Upper shell of a toy robot's left foot, over a wheel drive; 100,000 a year. x outward from the foot's middle, y rearward from the hip axis, z from the floor.

- Sole: its edge is at z = 9.5, rising behind y = −55 to z = 33.5 at y = 37. Screw seats with 2.9 mm holes end at z = 22.5 (x ±25, y −43.5) and z = 32.5 (x ±13, y 27.2). Round each, a skirt 0.8 mm high and 5.5 mm inside centres a boss.
- Leg: x −26 to 20.5, y ±31, underside z = 49.5; swinging 8° it dips to z = 45.2.
- Two struts, 11 mm wide, pass down at y = 0 and −14 and swing 8°. The motor's two wires, 1 mm thick, pass down behind them at y = 10.
- Gearbox top: z = 41.7; it must not lift when the foot is pulled with 70 N.
- Rollers, 10 × 5 mm, lie in open forks of the sole on 2 × 11 mm pins; pin tops z = 6 (y −44) and 6.6 (y 23.8). They must stay in.
- Toe insert: 29.5 mm wide at z = 19.5 (x −12.5 to 17), 20 mm at z = 38 (x −8.5 to 11.5), fitted from inside.

One shell can cover the drive and also lock it in, which saves separate clips. It is moulded in ABS with 1.7 mm walls and parted along the sole's edge. A slide forms the toe window, which faces forward, across the mould's opening. It must also form the lower ends of the panel lines, which cross the steep front into the window and would otherwise catch in the mould by nearly 0.2 mm. The gate is at the heel.

The instep is a well with its floor at z = 43.5, 1.7 mm below the lowest point of the swinging leg. The floor's underside is at 41.8, only 0.1 mm above the gearbox, so a pull on the foot presses the gearbox against it. A slot 15 mm wide lets the struts and wires through.

Two forked ribs hang down to 0.05 mm above the roller pins and shut them into the sole. Each fork clears its roller, and a cross rib stiffens it.

Four bosses take 2.6 mm screws from below, so none shows. The toe window leaves 0.1 mm round its insert. Shallow panel lines and a dimple decorate the top and front.

The part in FreeCAD (millimetres):

```python
"""Left foot. Here x is measured from the robot's middle: the right foot is drawn about x = 45 and mirrored at the end, so this foot's middle is at x = -45 and outward is -x."""

import math

import FreeCAD as App
import Part
from FreeCAD import Vector

WALL = 1.7  # large shells
THIN = 1.4  # small shells and ribs
POST_DRAFT = 0.65  # bosses, wells and ribs
BOSS = (5.4, 2.08)
WELL_FLOOR = 1.5
PLAY = 0.1  # between pieces that lie still on each other
GLUE = 0.05  # between a roller's pin and the rib that shuts it in
LINE_D, LINE_DEEP = 1.3, 0.3  # cutter and depth of the panel lines
RING_POINTS, RING_COUNT = 36, 22
FOOT_X, SOLE_Z = 45, 2
HEEL_START, HEEL_RUN, HEEL_RISE = -55, 92, 32  # the sole sweeps up toward the heel
SEAM_Z, SEAM_RISE = 9.5, 0.75


def heel(y):
    return HEEL_RISE * (max(0, y - HEEL_START) / HEEL_RUN) ** 2


FOOT = (((SOLE_Z, 18, 72, -57, 23, 0), (2.5, 12, 78, -61.5, 28.5, 0), (4.5, 9.5, 80, -64, 33, 0.3), (8.5, 7, 82.5, -66, 37.5, 0.78),
         (22, 9, 80, -63, 36, 0.5), (38, 12, 74, -57.5, 34, 0.17), (47, 18, 69, -43, 31.5, 0), (48, 28, 60, -30, 22, 0)),
        (FOOT_X, -22), (0.8, 0.8, 0.8, 0.8), 90, heel)
INSTEP_Z, INSTEP = 43.5, (18.3, 66.3, 34, 14)  # well that the leg dips into: x0, x1, half length, corner
INSTEP_SLOT = (7.5, -21, 14)  # for struts and wires: half width, y0, y1
INSTEP_DIMPLE_D, INSTEP_DIMPLE_Y = 2, -38.5
TOE = ((32.5, 19.5), (62, 19.5), (56.5, 38), (36.5, 38))
TOE_CENTRE = (-25, 15)  # (y, z); the panel lines are (x, angle from upright about it)
TOE_LINES = (((23.3, 10), (24.3, 34), (24.9, 54), (25.2, 70), (27.3, 79), (33.5, 82)), ((64.5, 10), (66.4, 32), (67.8, 52), (68.2, 69), (66.5, 79), (61, 82)))
FOOT_SCREWS = ((-25, -43.5, 21), (25, -43.5, 21), (-13, 27.2, 31), (13, 27.2, 31))  # from the foot's middle (x, y, z of the seat)
ROLLER_D, ROLLER_W, ROLLER_PIN = 10, 5, (2, 11)
ROLLERS = ((-44, ROLLER_D / 2), (23.8, ROLLER_D / 2 + 0.6))  # toe and heel (y, z)
UP = Vector(0, 0, 1)


def tan(degrees):
    return math.tan(math.radians(degrees))


def polar(length, degrees):
    return length * math.cos(math.radians(degrees)), length * math.sin(math.radians(degrees))


def post(root, tip, d, draft=POST_DRAFT):
    """A round post or core pin, d across at its tip and thicker toward its root."""
    way = tip - root
    return Part.makeCone(d / 2 + way.Length * tan(draft), d / 2, way.Length, root, way)


def rect(u0, u1, v0, v1):
    return (u0, v0), (u1, v0), (u1, v1), (u0, v1)


def outline(corners, z, corner=0, grow=0):
    """A convex outline at height z, grown all round, with round corners."""
    points = [Vector(u, v, z) for u, v in corners]
    tips, arcs = [], []
    for k, p in enumerate(points):
        a = (points[k - 1] - p).normalize()
        b = (points[(k + 1) % len(points)] - p).normalize()
        sine = a.cross(b).Length
        inward = (a + b) * (1 / sine)
        tip = p - inward * grow
        run = corner * (1 + a.dot(b)) / sine
        middle = tip + inward * corner - (a + b).normalize() * corner
        tips.append(tip)
        arcs.append((tip + a * run, middle, tip + b * run))
    if not corner:
        return Part.makePolygon(tips + tips[:1])
    edges = []
    for k, arc in enumerate(arcs):
        edges.append(Part.Arc(*arc).toShape())
        edges.append(Part.makeLine(arc[2], arcs[(k + 1) % len(arcs)][0]))
    return Part.Wire(edges)


def prism(corners, z, depth, taper=0, corner=0, grow=0):
    """An outline with round corners, grown all round, and extruded with draft."""
    root = outline(corners, z, corner, grow)
    if not taper:
        return Part.Face(root).extrude(Vector(0, 0, depth))
    slim = abs(depth) * tan(taper)
    tip = outline(corners, z + depth, corner - slim if corner else 0, grow - slim)
    return Part.makeLoft([root, tip], True, True)


def faired(rows, lift):
    """Rows at even steps on the smooth curve that the control polygon gives."""
    for _ in range(5):
        cut = [tuple(p + (q - p) * t for p, q in zip(a, b)) for a, b in zip(rows, rows[1:]) for t in (0.25, 0.75)]
        rows = [rows[0], *cut[1:-1], rows[-1]]
    run = [0]
    for a, b in zip(rows, rows[1:]):
        run.append(run[-1] + math.hypot(b[0] - a[0] + (b[5] - a[5]) * lift, math.dist(a[1:5], b[1:5]) / 2))
    even = []
    for k in range(RING_COUNT):
        s = run[-1] * k / RING_COUNT
        i = sum(r <= s for r in run) - 1
        t = (s - run[i]) / (run[i + 1] - run[i])
        even.append(tuple(p + (q - p) * t for p, q in zip(rows[i], rows[i + 1])))
    return even + [rows[-1]]


def ring(form, z, x0, x1, y0, y1, rise):
    """The points of one section of a sculpted body."""
    _, (xm, ym), fullness, start, lift = form
    points = []
    for k in range(RING_POINTS):
        c, s = polar(1, start + 360 * k / RING_POINTS)
        r = math.sqrt(2 / (1 + math.sqrt(1 - (2 * c * s * fullness[2 * (s > 0) + (c > 0)]) ** 2)))
        y = ym + r * s * (y1 - ym if s > 0 else ym - y0)
        points.append(Vector(xm + r * c * (x1 - xm if c > 0 else xm - x0), y, z + rise * lift(y)))
    return points


def skin(form, depth=0):
    """A sculpted body lofted through its sections, with its surface sunk by depth."""
    grid, sections = [ring(form, *row) for row in faired(form[0], form[4](10))], []
    for i, points in enumerate(grid):
        below, above, sunk = grid[max(i - 1, 0)], grid[min(i + 1, RING_COUNT)], []
        for k, p in enumerate(points):
            normal = (points[(k + 1) % RING_POINTS] - points[k - 1]).cross(above[k] - below[k]).normalize()
            q = p - normal * depth
            sunk.append(q if 0 < i < RING_COUNT else Vector(q.x, q.y, p.z + (-depth if i else depth)))
        curve = Part.BSplineCurve()
        curve.interpolate(Points=sunk, PeriodicFlag=True, Parameters=[float(k) for k in range(RING_POINTS + 1)])
        sections.append(Part.Wire([curve.toShape()]))
    return Part.makeLoft(sections, True, False, False, 8)


def meets(body, start, way):
    """Where a line from start first meets the body's surface, and the normal there."""
    inside = Part.makeLine(start, start + way * 200).common(body)
    hits = [v.Point for v in inside.Vertexes if (v.Point - start).Length > 0.001]
    spot = min(hits, key=lambda p: (p - start).Length)
    face = min(body.Faces, key=lambda f: f.distToShape(Part.Vertex(spot))[0])
    return spot, face.normalAt(*face.Surface.parameter(spot))


def panel_line(spots):
    """The cutter of a shallow groove through spots (point, normal) of a surface."""
    curve = Part.BSplineCurve()
    curve.interpolate([p + n * (LINE_D / 2 - LINE_DEEP) for p, n in spots])
    path = curve.toShape()
    start, way = path.valueAt(path.FirstParameter), path.tangentAt(path.FirstParameter)
    normal = spots[0][1]
    circle = Part.makeCircle(LINE_D / 2)
    circle.Placement = App.Placement(start, App.Rotation(normal, way.cross(normal), way, "ZXY"))
    return Part.Wire([path]).makePipeShell([Part.Wire([circle])], True, False)


def pilot_hole(top, deep, size=BOSS):
    """A drafted core-pin hole for a thread-forming screw, with a lead-in."""
    d = size[1]
    lead_in = Part.makeCone(d / 2 + 0.4, d / 2, 0.5, top - UP * 0.2)
    core = Part.makeCone(d / 2, d / 2 - deep * tan(0.55), deep - 0.3, top + UP * 0.3)
    return lead_in.fuse(core)


def screw_boss(room, top, size=BOSS):
    """A boss from top to the wall of the room, cored down to that wall."""
    spot, _ = meets(room, top, UP)
    deep = (spot - top).Length
    return post(top + UP * (deep + 12), top, size[0]), pilot_hole(top, deep - 0.3, size)


def rib(y, tip, wide_x, wide_y):
    """A flat rib that hangs from z = 50 to tip, sized at its tip, with draft."""
    corners = rect(FOOT_X - wide_x / 2, FOOT_X + wide_x / 2, y - wide_y / 2, y + wide_y / 2)
    return prism(corners, 50, tip - 50, POST_DRAFT, grow=(50 - tip) * tan(POST_DRAFT))


def under_seam(lift=0):
    """All below the line where the sole meets the foot's upper."""
    z, top = SEAM_Z + lift, SEAM_RISE * heel(HEEL_START + 120)
    curve = Part.BezierCurve()
    curve.setPoles([Vector(-40, HEEL_START, z), Vector(-40, HEEL_START + 60, z), Vector(-40, HEEL_START + 120, z + top)])
    corners = ((HEEL_START + 120, z + top), (150, z + top), (150, -60), (-150, -60), (-150, z), (HEEL_START, z))
    rest = Part.makePolygon([Vector(-40, y, h) for y, h in corners])
    return Part.Face(Part.Wire([curve.toShape(), *rest.Edges])).extrude(Vector(170, 0, 0))


def instep_well(grow=0):
    x0, x1, half, corner = INSTEP
    return prism(rect(x0, x1, -half, half), 50, INSTEP_Z - grow - 50, 3, corner + grow, grow + 0.3)


def toe_window(grow):
    return prism(TOE, 48, 32, corner=1.5 + grow, grow=grow).rotated(Vector(0, 0, 0), Vector(1, 0, 0), 90)


def roller_keeper(y, z):
    """A forked, stiffened rib that hangs from the foot's upper and shuts a roller's pin into the sole."""
    tip, over, cheek = z + ROLLER_PIN[0] / 2 + GLUE, z + ROLLER_D / 2 + 0.8, ROLLER_W / 2 + 0.4
    fork = rib(y, tip, ROLLER_PIN[1], THIN)
    gap = prism(rect(FOOT_X - cheek, FOOT_X + cheek, y - 3, y + 3), tip - 1, over - tip + 1, POST_DRAFT, grow=0.1)
    return fork.cut(gap).fuse(rib(y, over + 0.5, 1, 4.5)).removeSplitter()


def foot_upper():
    body, (half, y0, y1) = skin(FOOT), INSTEP_SLOT
    hollow = skin(FOOT, WALL).cut(instep_well(WALL))
    bosses, pilots = [], []
    for x, y, z in FOOT_SCREWS:
        boss, pilot = screw_boss(hollow, Vector(FOOT_X + x, y, z + WELL_FLOOR))
        bosses.append(boss)
        pilots.append(pilot)
    lines = [panel_line([meets(body, Vector(x, *TOE_CENTRE), Vector(0, *polar(1, 90 + angle))) for x, angle in line]) for line in TOE_LINES]
    keepers = [roller_keeper(y, z) for y, z in ROLLERS]
    spot, _ = meets(body, Vector(FOOT_X, INSTEP_DIMPLE_Y, 60), Vector(0, 0, -1))
    dimple = post(spot + UP, spot - UP * 0.4, INSTEP_DIMPLE_D, 10)

    upper = body.cut(under_seam(PLAY / 2))
    upper = upper.cut([*lines, dimple])
    upper = upper.cut(hollow.cut(bosses + keepers))
    below = under_seam(1)
    upper = upper.fuse([piece for keeper in keepers for piece in keeper.common(below).Solids]).removeSplitter()
    slot = prism(rect(FOOT_X - half, FOOT_X + half, y0, y1), 38, 10, corner=2)
    return upper.cut([instep_well(), toe_window(PLAY), *pilots, slot])


part = foot_upper()

result = part.mirror(Vector(0, 0, 0), Vector(1, 0, 0))
Part.show(result)
```
